- Holds the edges of two sheet covers where they meet at a corner of an industrial cart.
- It hangs from the underside of a channel, 360 mm above the floor. The channel's flange is 53 mm wide and runs round the corner.
- The covers are 3 mm thick, and their outer faces must lie flush with the channel's outer faces.
- Each cover has two M6 × 10 button screws, 12 mm from the post's outer corner, at heights of 72 and 338 mm.
- The covers come off for service, with access from outside only.
- Nothing may reach lower than 45 mm above the floor.
- Expect kicks and knocks from timber. 240 a year.

Two covers meeting at a right angle want two faces at a right angle, so a length of angle does the job with no bending. I use S235 angle, 50 × 50 × 6 mm. Set 3 mm in from the channel's face to make the covers flush, its legs end just at the inner edge of the 53 mm flange, so the whole end of the post bears on it. The weld runs along the inside of both legs only, as a bead outside would hold the covers off the post.

The 6 mm wall is tapped M6 directly. A 10 mm screw through a 3 mm cover then fills the thread and stands 1 mm out behind, and no nut has to be held from inside. Both legs have holes at the same two heights, and the screw tips pass clear of each other.

The post is 310 mm long and ends 50 mm above the floor. It's sawn, welded, tapped and painted with the frame.

The part in FreeCAD (millimetres):

```python
"""Corner post. Its outer corner lies along the Z axis; z = 0 is the middle of its length, 205 mm above the floor."""

import FreeCAD as App
import Part
from FreeCAD import Vector

DECK_TOP = 500
PLATE = 14
BAND_H = 126
CLEARANCE = 50
UNDER = DECK_TOP - PLATE
BAND_FOOT = UNDER - BAND_H
POST_T = 6
CORNER_POST_W = 50
COVER_SCREW_INSET = 22
COVER_SCREW_EDGE = 12
POST_L, POST_Z = BAND_FOOT - CLEARANCE, (BAND_FOOT + CLEARANCE) / 2
COVER_SCREW_Z = (CLEARANCE + COVER_SCREW_INSET, BAND_FOOT - COVER_SCREW_INSET)

POST_HOLES_Z = [z - POST_Z for z in COVER_SCREW_Z]
CORNER_HOLES = [(COVER_SCREW_EDGE, z, 6) for z in POST_HOLES_Z]
w = CORNER_POST_W
h = CORNER_POST_W
length = POST_L
x_holes = CORNER_HOLES
y_holes = CORNER_HOLES

points = [(0, 0), (w, 0), (w, POST_T), (POST_T, POST_T), (POST_T, h), (0, h), (0, 0)]
profile = Part.makePolygon([Vector(x, y, -length / 2) for x, y in points])
part = Part.Face(profile).extrude(Vector(0, 0, length))
for x, z, d in x_holes:
    part = part.cut(Part.makeCylinder(d / 2, POST_T, Vector(x, 0, z), Vector(0, 1, 0)))
for y, z, d in y_holes:
    part = part.cut(Part.makeCylinder(d / 2, POST_T, Vector(0, y, z), Vector(1, 0, 0)))

result = part
Part.show(result)
```
